A driven wheel hangs on a fixed 20 mm axle that passes through a 3 mm aluminium side wall, and this part, lying against the wall's inside, must keep the axle from turning and spread its load. Measured from the axle's centre, the wall has four 9 mm holes at 16 mm fore and aft and 30 mm up and down, reached by screws from the wheel's side only; the axle has two flats 17 mm apart, facing fore and aft, is necked for the first millimetre inside the part, and is drawn tight by an M20 nut, 30 mm across flats. The wheel brings 45 N m of torque at peak and 64 N m of bending over bumps, in damp air, and 400 are needed a year.

Aluminium would be crushed at the flats, so this is S355 plate, laser-cut, tumbled and zinc-plated.

The hole follows the axle with 0.1 mm of play a side. Under torque each flat bears on half its length, 5.3 mm, over the 7 mm of thickness behind the neck. The couple's arm is about 7 mm, so 45 N m makes 6.4 kN and 174 MPa on average. The edge sees about twice that, close to yield, so the nut's grip has to share the torque. That is why the plate is 8 mm thick and no less.

The same thickness holds M8 threads, so no nuts are needed inside. Bending puts 64 / 0.06 / 2 = 530 N on each screw, which is light. At 52 x 84 mm the outline leaves at least 10 mm from each screw's centre to the edge.

The model, in FreeCAD:

```python
"""Axle plate."""

import FreeCAD as App
import Part
from FreeCAD import Vector

AXLE_PLATE, AXLE_BOLTS = (52, 84, 8), [(x, z) for x in (-16, 16) for z in (-30, 30)]
AXLE_D = 20
AXLE_FLATS = 17

w, h, t = AXLE_PLATE
plate = Part.makeBox(w, h, t, Vector(-w / 2, -h / 2, 0))
corners = [e for e in plate.Edges if abs(e.CenterOfMass.z - t / 2) < 1e-6]
plate = plate.makeFillet(8, corners)

holes = [Part.makeCylinder(8 / 2, t, Vector(x, z, 0)) for x, z in AXLE_BOLTS]

seat = Part.makeCylinder((AXLE_D + 0.2) / 2, t).common(
    Part.makeBox(AXLE_FLATS + 0.2, 40, t, Vector(-AXLE_FLATS / 2 - 0.1, -20, 0))
)

result = plate.cut(holes + [seat])
Part.show(result)
```
